- Magnetic core for a position sensor in a roughness tester's pickup. Two sensors work as a pair, so 6,000 cores are needed a year.
- Datum: the core's open face and its axis.
- Armature: ferrite disc, 6 mm across, facing the core over a 0.3 mm gap. The gap changes by about 0.02 mm each way in measuring. When the stylus arm swings to its stops, it changes by 0.14 mm on the core's axis and 0.18 mm at the disc's far edge, and even then the core must not touch the disc.
- Coil: 200 turns, 4.3 mm outside, 2.05 mm bore, 2 mm long, carrying 1 mA at 10 kHz. It must lie wholly behind the open face.
- Coil ends: two enamelled wires of 0.08 mm, leaving together on one side, within 0.9 mm of the open face.
- Seat: a round hole of 6.1 mm in a brass frame, starting 0.9 mm behind the open face. The core is bonded there at a height set by a shim.
- Room behind the open face: 4.6 mm.
- No load beyond handling.

At 10 kHz a solid iron core would waste the signal in eddy currents. Manganese-zinc ferrite hardly conducts, so the core is pressed from that powder and fired. Pressing rules out undercuts, and here every recess opens toward the same face.

The shape is half a pot core, 6 mm across and 3 mm high. A 2 mm pole stands inside a ring with a 4.4 mm bore, and both end level at the open face, so one flat armature closes the magnetic path across both gaps.

The recess is 2.2 mm deep. The 2 mm coil seats on its floor and stays 0.2 mm behind the face, clear of the armature.

Ring wall and back are both 0.8 mm thick. Where the flux leaves the pole, the back offers π x 2 x 0.8 = 5.0 mm² against the pole's 3.1 mm², so it is no bottleneck.

A 1.6 mm slot cuts the ring on one side only. Both wires leave through it, below the brass seat, and the rest of the ring stays whole.

The part in OpenSCAD (millimetres):

```openscad
// Coil core. Half a pot core, open toward its armature.

$fn = 96;

CORE_D = 6;
CORE_H = 3;
CORE_BORE = 4.4;
POLE_D = 2;
POLE_L = 2.2;
CORE_SLOT = 1.6;
eps = 0.01;

// Winding space around the pole, with the slot for the leads
module winding_space() {
    difference() {
        union() {
            circle(d = CORE_BORE);
            translate([0, -CORE_SLOT / 2])
                square([CORE_D, CORE_SLOT]);
        }
        circle(d = POLE_D);
    }
}

module core() {
    difference() {
        cylinder(d = CORE_D, h = CORE_H);
        translate([0, 0, -eps])
            linear_extrude(height = POLE_L + eps)
                winding_space();
    }
}

core();
```
